The left shoulder of a humanoid robot needs a front cover, 50 a year. It moves with the arm when the arm lifts sideways. Coordinates from the shoulder's centre: x outward, y backward, z up, in mm.

- Inside, a drive and its cradle stay behind as the cover turns about the y axis. They fill a radius of 49, but reach no lower than z = -43.
- The cradle's neck, 54 thick, leads inward to the torso. Seen from the cover, it swings from 10° below the inward direction, over the top, to 60° above the outward one.
- The arm's metal yoke comes forward to y = -55. Below z = -80 its face is at y = -53, with M3 threads at x = ±18, z = -86.
- The yoke also carries the arm's twist drive, which moves with the cover. It is 86 across, stands on the z axis and reaches up to z = -45. A clamp round it, from z = -77 to -65, reaches 49 from that axis at the sides and back; its front corners lie at x = ±42, y = -44.
- The rear cover meets this one at y = 0.
- The upper arm's cover starts at z = -142, is 100 wide, and twists by 90° each way.
- Both drives inside give off heat. Robot width matters: stay within x = 60.

I make the cover a half drum about the lifting axis, since a round wall keeps the same gap at every arm angle. Its outside radius is 54 mm. With a 2.5 mm wall the inside is 51.5 mm, which leaves 2.5 mm to the cradle. It is sintered in PA12 and painted, as 50 a year pays for no mould.

The front is flat at y = -58, with 12 mm rounded edges, and clears the yoke by 0.5 mm. The neck's path is cut out as a wide slot, 29 mm deep from the parting line. Its two edges follow the end positions, 10° below inward and 60° above outward.

Below the drum the cover runs on as a band to z = -140.5, so the twisting arm cover passes with 1.5 mm of gap. The drum's straight sides leave 2.5 mm to the clamp, and the band's sides 4.5 mm to the twist drive. Two screws from the front hold it on short posts, their heads sunk. Five slots in the outer side, shared with the rear cover, let cool air in while the arm hangs; the warm air rises out through the neck's slot above them.

CAD program (CadQuery, mm):

```python
"""Shoulder cover front left."""

import math
import cadquery as cq

CLEARANCE = 3.4  # M3, ISO 273 medium
HEAD = 5.5  # M3, ISO 4762
HEAD_ROOM = 0.7
HUB_D = 54

ROLL_HUB_Y = 44
WALL = 2.5
POST_D = 9
SHOULDER_R, SHOULDER_DEPTH, SHOULDER_HEM, SHOULDER_EDGE = 54, 58, -98, 12
SHOULDER_BAND_ROWS = [(-140.5, 50, -57, 50, 20, 20), (-90, 50.5, -57, 51, 16, 16)]
SHOULDER_VENT, SHOULDER_VENTS, SHOULDER_VENT_Z = (26, 5), 5, -28  # slots in the outer side, across the seam
SHOULDER_SLOT = [(0, -29), (-70, -42), (-70, 70), (70, 70), (70, 63), (26, -14)]
VENT_PITCH = 9
YOKE_PLATE = 9
YOKE_STEP_Z = -80
SCREW_GRIP = 2
SCREW_SEAT_Y = -ROLL_HUB_Y - YOKE_PLATE - SCREW_GRIP
SHOULDER_SCREWS = [(x, YOKE_STEP_Z - 6) for x in (-18, 18)]


def bevelled_section(z, half, front, back, across, deep):
    """Flat front, back and sides, with softly rounded bevels between them."""
    reach = 0.3 * math.hypot(across, deep)
    right = [(half - across, front), (half, front + deep), (half, back - deep), (half - across, back)]
    corners = [cq.Vector(x, y) for x, y in right + [(-x, y) for x, y in reversed(right)]]
    start = corners[-1] + (corners[0] - corners[-1]).normalized() * reach
    section = cq.Workplane("XY", origin=(0, 0, z)).moveTo(start.x, start.y)
    for k, p in enumerate(corners):
        a = p + (corners[k - 1] - p).normalized() * reach
        b = p + (corners[(k + 1) % len(corners)] - p).normalized() * reach
        section = section.lineTo(a.x, a.y).tangentArcPoint((b.x, b.y), relative=False)
    return section.close().val()


def inset(rows, wall):
    """The same rows, one wall further in."""
    a, b = rows
    slopes = [sign * (b[i] - a[i]) / (b[0] - a[0]) for i, sign in ((1, 1), (2, -1), (3, 1))]
    shift = wall * slopes[0] / math.hypot(1, slopes[0])
    out = []
    for row in rows:
        sizes = [v + sign * (s * shift - wall * math.hypot(1, s)) for v, s, sign in zip(row[1:4], slopes, (1, -1, 1))]
        out.append([row[0] + shift, *sizes, *(bevel - 0.6 * wall for bevel in row[4:])])
    return out


def skin(rows, wall=0.0):
    """A smooth solid through rows. With a wall it is the room inside, which runs past each end."""
    laid = inset(rows, wall)
    if wall:
        laid[0][0], laid[-1][0] = rows[0][0] - 0.5, rows[-1][0] + 0.5
    return cq.Workplane(obj=cq.Solid.makeLoft([bevelled_section(*row) for row in laid]))


def shoulder_body(wall):
    r, hem, depth = SHOULDER_R - wall, SHOULDER_HEM + wall, SHOULDER_DEPTH - wall
    return (
        cq.Workplane("XZ", origin=(0, depth, 0))
        .moveTo(r, hem)
        .lineTo(r, 0)
        .threePointArc((0, r), (-r, 0))
        .lineTo(-r, hem)
        .close()
        .extrude(2 * depth)
        .faces("|Y")
        .edges("not <Z")
        .fillet(SHOULDER_EDGE - wall)
        .union(skin(SHOULDER_BAND_ROWS, wall))
    )


front_half = cq.Workplane("XY", origin=(0, -70, -150)).box(140, 70, 220, centered=(True, False, False))
slot = cq.Workplane("XZ").polyline(SHOULDER_SLOT).close().extrude(HUB_D / 2 + 2, both=True)
vents = (
    cq.Workplane("YZ", origin=(SHOULDER_R, 0, SHOULDER_VENT_Z))
    .rarray(1, VENT_PITCH, 1, SHOULDER_VENTS)
    .slot2D(*SHOULDER_VENT)
    .extrude(2 * WALL, both=True)
)

# Posts from the wall of the cover in to its frame, each sunk for a screw
post_y = SCREW_SEAT_Y + SCREW_GRIP
posts = (
    cq.Workplane("XZ", origin=(0, post_y, 0))
    .pushPoints(SHOULDER_SCREWS)
    .circle(POST_D / 2)
    .extrude(post_y + SHOULDER_DEPTH - WALL / 2)
)

cover = (
    shoulder_body(0)
    .cut(shoulder_body(WALL))
    .intersect(front_half)
    .cut(slot)
    .cut(vents)
    .union(posts)
    .copyWorkplane(cq.Workplane("XZ", origin=(0, -SHOULDER_DEPTH, 0)))
    .pushPoints(SHOULDER_SCREWS)
    .cboreHole(CLEARANCE, HEAD + HEAD_ROOM, SHOULDER_DEPTH + SCREW_SEAT_Y)
)

result = cover
```
